Closing the lowest 5.8 mm of a 28x13 mm servo case, this cover takes four 1.4 mm screws with 2.7 mm heads at X ±12.4, Y ±4.9, measured from the centre of its underside with Z up. Above X -6.4 stands a motor, 12 mm along X and 10 across, its end at Z 2.4, with a 5 mm round boss in its middle down to Z 1.4 and solder tags down to Z 0.9 at X -10.4 and X -2.4, and the cover must catch it if its glue fails; from X 0.3 to 12 lies a circuit board, Z 3.2 to 4, 10.6 mm wide up to X 10.6 and 6 mm wide beyond, with parts underneath that keep within 4.9 mm of the middle. The lead's rubber neck, 5.05x2.65 mm, leaves the +X wall just under the seam, the frame above has 0.5x0.65 mm lips 0.55 mm inside the sides and the -X end, centred and 20 mm and 5 mm long, and the yearly need is 100,000.

The cover is a shallow tray, so it is injection moulded in PA6-GF30 with a floor and walls of 1 mm, and its inside is cored from the rim.

The screw heads sit in corner recesses 0.7 mm deep and bear on solid posts that reach up to the seam, so tightening does not bend the floor. Under the motor tags the floor has wells 0.4 mm deep. They leave 0.3 mm for solder below the tags and 0.6 mm of plastic.

Two pads end 0.2 mm below the motor and reach 1 mm under each flat: they stay clear in normal use and catch it if it drops. Ledges stop 0.2 mm under the board and lap its edges by 0.4 mm, outside its parts. Two taller ribs stop it sliding toward the motor.

The notch for the lead is 4.8 mm wide and 2.4 mm deep, 0.25 mm less than the rubber each way, so closing the case grips it. A rebate takes the frame's lips with 0.05 mm of play.

The part in CadQuery (millimetres):

```python
"""Bottom cover."""

import cadquery as cq

CASE_L, CASE_W, CORNER_R = 28, 13, 0.6
WALL = 1
DRAFT = 0.5
LOW_SEAM = 5.8
PLAY = 0.05  # a side, in lips and pockets
LIP_H = 0.65
LIP_T = 0.5
LIP_INSET = 0.55
SIDE_LIP_L, END_LIP_L = 20, 5
FLOOR_R = 0.25  # between the bottom cover's floor and walls
SCREW_X, SCREW_Y = 12.4, 4.9
RECESS_R, RECESS_H = 1.45, 0.7
SCREW_HOLE = 1.6
POST_R = 1.6
# Pitch radii of the gears, module * teeth / 2
MOTOR_PINION_R = 0.2 * 10 / 2
FIRST_WHEEL_R = 0.2 * 52 / 2
THIRD_PINION_R = 0.3 * 14 / 2
OUTPUT_WHEEL_R = 0.3 * 34 / 2
OUTPUT_X = 7
MIDDLE_X = OUTPUT_X - OUTPUT_WHEEL_R - THIRD_PINION_R
MOTOR_X = MIDDLE_X - FIRST_WHEEL_R - MOTOR_PINION_R  # the motor's axis
DECK_Z = 17.4
GLUE_GAP = 0.2
BACKING_GAP = 0.2
RIB_T, RIB_Y, RIB_XS = 0.8, 4.6, (5.6, 9.2)
LEDGE_Y = 4.9  # the bottom cover's ledges keep outside the board's parts
MOTOR_D, MOTOR_FLATS, MOTOR_L = 12, 10, 15
MOTOR_TAG_X = 4
TAG_WELL_L, TAG_WELL_W, TAG_WELL_H = 3.5, 2.2, 0.4  # in the bottom cover's floor, for the tags and their solder
MOTOR_PAD_Y = 4  # the pads reach in under the motor's flats
CORE_D = 1.2
LEAD_Z = 4.6
NOTCH_W = 4.8
NOTCH_H = 2 * (LOW_SEAM - LEAD_Z)
BOARD_T = 0.8
BOARD_TOP = LEAD_Z - CORE_D / 2
BOARD_X0 = 0.3
CORNERS = [(sx, sy) for sx in (-1, 1) for sy in (-1, 1)]
SCREW_PLACES = [(sx * SCREW_X, sy * SCREW_Y) for sx, sy in CORNERS]
BOARD_Z = BOARD_TOP - BOARD_T
MOTOR_Z = DECK_Z - MOTOR_L


def level(z):
    return cq.Workplane("XY", origin=(0, 0, z))


def corner_patches(r):
    """The four corners of the case, out from a radius r round each screw."""
    return (
        cq.Sketch()
        .push([(sx * (SCREW_X + r), sy * (SCREW_Y + r)) for sx, sy in CORNERS])
        .rect(4 * r, 4 * r)
        .reset()
        .vertices()
        .fillet(r)
        .reset()
    )


def room_outline():
    """The inside of the case, between its walls and screw posts."""
    x, y = CASE_L / 2 - WALL, CASE_W / 2 - WALL
    px, py = SCREW_X - POST_R, SCREW_Y - POST_R
    points = [
        (x, -py), (x, py), (px, py), (px, y),
        (-px, y), (-px, py), (-x, py), (-x, -py),
        (-px, -py), (-px, -y), (px, -y), (px, -py),
        (x, -py),
    ]
    posts = cq.selectors.BoxSelector((-px - 0.1, -py - 0.1, -1), (px + 0.1, py + 0.1, 1))
    return (
        cq.Sketch()
        .polygon(points)
        .vertices("<X or >X or <Y or >Y")
        .fillet(0.3)
        .reset()
        .vertices(posts)
        .fillet(POST_R)
        .reset()
    )


def ribs(xs, edge, top):
    """Ribs on both side walls, from their inner edge out into the wall, and from the floor up to top."""
    reach = (CASE_W - WALL) / 2
    return (
        level(WALL)
        .pushPoints([(x, side * (edge + reach) / 2) for x in xs for side in (-1, 1)])
        .rect(RIB_T, reach - edge)
        .extrude(top - WALL, taper=DRAFT)
    )


def motor_pocket(play):
    depth = LOW_SEAM - WALL
    flats = (
        level(LOW_SEAM)
        .center(MOTOR_X, 0)
        .rect(2 * (MOTOR_D + play), MOTOR_FLATS + play)
        .extrude(-depth, taper=DRAFT)
    )
    return (
        level(LOW_SEAM)
        .center(MOTOR_X, 0)
        .circle((MOTOR_D + play) / 2)
        .extrude(-depth, taper=DRAFT)
        .intersect(flats)
    )


notch = (
    level(LOW_SEAM)
    .center(CASE_L / 2, 0)
    .rect(4 * WALL, NOTCH_W)
    .extrude(-NOTCH_H, taper=DRAFT)
)
wells = (
    level(WALL)
    .pushPoints([(MOTOR_X + side * MOTOR_TAG_X, 0) for side in (-1, 1)])
    .slot2D(TAG_WELL_L, TAG_WELL_W, 90)
    .extrude(-TAG_WELL_H, taper=20)
)
room = (
    level(LOW_SEAM)
    .placeSketch(room_outline())
    .extrude(-(LOW_SEAM - WALL), taper=DRAFT)
    .faces("<Z")
    .edges()
    .fillet(FLOOR_R)
)
recesses = level(RECESS_H).placeSketch(corner_patches(RECESS_R)).extrude(-RECESS_H, taper=-3)

# The rebate takes the lips along both sides and one end
rebate_t = LIP_T + PLAY + LIP_T
rebate_inset = LIP_INSET - PLAY + rebate_t / 2
rebate = (
    level(LOW_SEAM)
    .pushPoints([(0, side * (CASE_W / 2 - rebate_inset)) for side in (-1, 1)])
    .rect(SIDE_LIP_L + 2 * PLAY, rebate_t)
    .pushPoints([(-(CASE_L / 2 - rebate_inset), 0)])
    .rect(rebate_t, END_LIP_L + 2 * PLAY)
    .extrude(-(LIP_H + 3 * PLAY), taper=DRAFT)
)

cover = (
    level(LOW_SEAM)
    .placeSketch(cq.Sketch().rect(CASE_L, CASE_W).vertices().fillet(CORNER_R).reset())
    .extrude(-LOW_SEAM, taper=DRAFT)
    .faces("<Z")
    .edges()
    .fillet(0.25)
)
# Corner recesses for the screw heads, notch for the grommet
cover = cover.cut(recesses).cut(notch)
# Room inside, widened for the motor beside the screw posts, and the rebate
cover = cover.cut(room).cut(motor_pocket(GLUE_GAP + 2 * PLAY)).cut(rebate)
# Wells under the motor's tags
cover = cover.cut(wells)
# Ledges and end stops for the board, and pads that catch the motor if its glue fails
cover = (
    cover.union(ribs(RIB_XS, LEDGE_Y, BOARD_Z - BACKING_GAP))
    .union(ribs([BOARD_X0 - PLAY - RIB_T / 2], RIB_Y, BOARD_TOP))
    .union(ribs([MOTOR_X], MOTOR_PAD_Y, MOTOR_Z - BACKING_GAP))
)
for x, y in SCREW_PLACES:
    screw_hole = cq.Solid.makeCone(
        SCREW_HOLE / 2, SCREW_HOLE / 2 + PLAY, LOW_SEAM - RECESS_H, pnt=cq.Vector(x, y, RECESS_H)
    )
    cover = cover.cut(cq.Workplane(obj=screw_hole))

result = cover
```
